- Covers a car battery's negative post from the factory until the cable is fitted, so that no tool or wire touches it.
- Datum: foot of the post, mm up.
- The post is a cone, 17.9 across at the foot, taper 1 in 9, 17 high. It stands on a flat collar 32 across. The middle of the collar is bare lead, one piece with the post and just as live: a hexagon 23 across flats, 26.6 across corners.
- Pushed on by hand or machine; pulled off once by a gloved hand, without tools. It must not shake off in transport.
- Must be told at a glance from the red cover on the positive post.
- 500,000 a year, thrown away after use, so material counts.

A throwaway part should be thin and need no second piece to hold it. Black LDPE is cheap and soft enough to spring. The shell is 0.9 thick and 21.8 across at its mouth, with the post's own taper, so it leaves the mould easily.

A plain bore would grip too hard or not at all with small errors in size. Instead six inner ribs, 0.8 wide at the mouth and 1.15 at the roof, touch the post. Their crests are 0.4 smaller across than the cone, and the shell gives by bending out at the ribs and flattening between them. They slope back over the lowest 5 to lead the post in. I expect it to come off at about 20 N, to be tested.

A flange, 28 across and 1 thick, stiffens the mouth. It runs out to a tab, 10 wide, that reaches 21.5 from the axis and gives a gloved finger something to lift. The shell's mouth sits 1.8 above the collar. The flange overhangs that gap by 5 as far as the cone, but by only 0.7 as far as the corners of the bare lead. That alone would keep thick tools off, but a wire or a blade under 1.8 thick could touch live lead, which the brief forbids. So the flange has a rim under its edge, 0.9 thick and 1.8 deep, that stands on the collar and shuts the gap. The ribs first touch the post 3.6 higher up, so the cap must be pushed on until the rim meets the collar. The rim costs 0.13 g of LDPE. The tab runs on outside it, still 1.8 above the collar: too low for a whole finger, but a fingertip can catch its edge.

CAD program (CadQuery, mm):

```python
"""Negative cap. A thin shell that springs out over six ribs, drawn into the post that they grip; the tab pulls it off. z = 0 is the cap's mouth, 1.8 above the foot of the post."""

import math

import cadquery as cq

DRAFT = 0.5
POST_NEG = 17.9
POST_TAPER = 1 / 9
CAP_LIFT, CAP_H, CAP_D, CAP_DOME, CAP_T = 1.8, 21, 21.8, 0.3, 0.9
CAP_RIBS, CAP_RIB_W, CAP_RIB_LEAD, CAP_GRIP = 6, 0.8, 5, 0.4
CAP_FLANGE_D, CAP_FLANGE_T, CAP_TAB_L, CAP_TAB_W = 28, 1, 21.5, 10
CAP_FIN, CAP_FIN_H = 0.6, 14


def turned(points):
    """A solid of revolution about z, from (r, z) points."""
    return cq.Workplane("XZ").polyline(points).close().revolve(360, (0, 0, 0), (0, 1, 0))


post_d = POST_NEG

bore, top, depth = CAP_D / 2 - CAP_T, (CAP_D - CAP_H * POST_TAPER) / 2, CAP_H - CAP_T
crest = [((post_d - CAP_GRIP - (CAP_LIFT + z) * POST_TAPER) / 2, z) for z in (CAP_RIB_LEAD, depth)]
between = turned([(0, 0), (bore + 0.1, 0), *crest, (0, depth)])
ribs = (
    cq.Workplane("XY")
    .polarArray(bore - 1, 0, 360, CAP_RIBS)
    .rect(CAP_T + 2, CAP_RIB_W)
    .extrude(depth, taper=-DRAFT)
    .cut(between)
)
hollow = turned([(0, 0), (bore, 0), (bore - depth * POST_TAPER / 2, depth), (0, depth)]).cut(ribs)

dome_r = (top**2 + CAP_DOME**2) / (2 * CAP_DOME)
dome_mid = (top / 2, CAP_H + CAP_DOME - dome_r + math.sqrt(dome_r**2 - (top / 2) ** 2))
cap = (
    cq.Workplane("XZ")
    .moveTo(0, 0)
    .lineTo(CAP_D / 2, 0)
    .lineTo(top, CAP_H)
    .threePointArc(dome_mid, (0, CAP_H + CAP_DOME))
    .close()
    .revolve(360, (0, 0, 0), (0, 1, 0))
)
flange = cq.Workplane("XY").circle(CAP_FLANGE_D / 2).extrude(CAP_FLANGE_T)
# the rim stands on the collar and keeps wires and blades off the bare lead
rim = cq.Workplane("XY").circle(CAP_FLANGE_D / 2).circle(CAP_FLANGE_D / 2 - CAP_T).extrude(-CAP_LIFT)
tab = (
    cq.Workplane("XY", origin=(-CAP_TAB_L, 0, 0))
    .box(CAP_TAB_L, CAP_TAB_W, CAP_FLANGE_T, centered=(False, True, False))
    .edges("|Z")
    .fillet(3)
)
fin = (
    cq.Workplane("XZ")
    .polyline([(-bore, 0), (CAP_FIN_H * POST_TAPER / 2 - CAP_D / 2, CAP_FIN_H), (-CAP_D / 2 - CAP_FIN, 0)])
    .close()
    .extrude(CAP_T / 2, both=True)
)

result = cap.union(flange.union(rim).union(tab)).union(fin).cut(hollow)
```
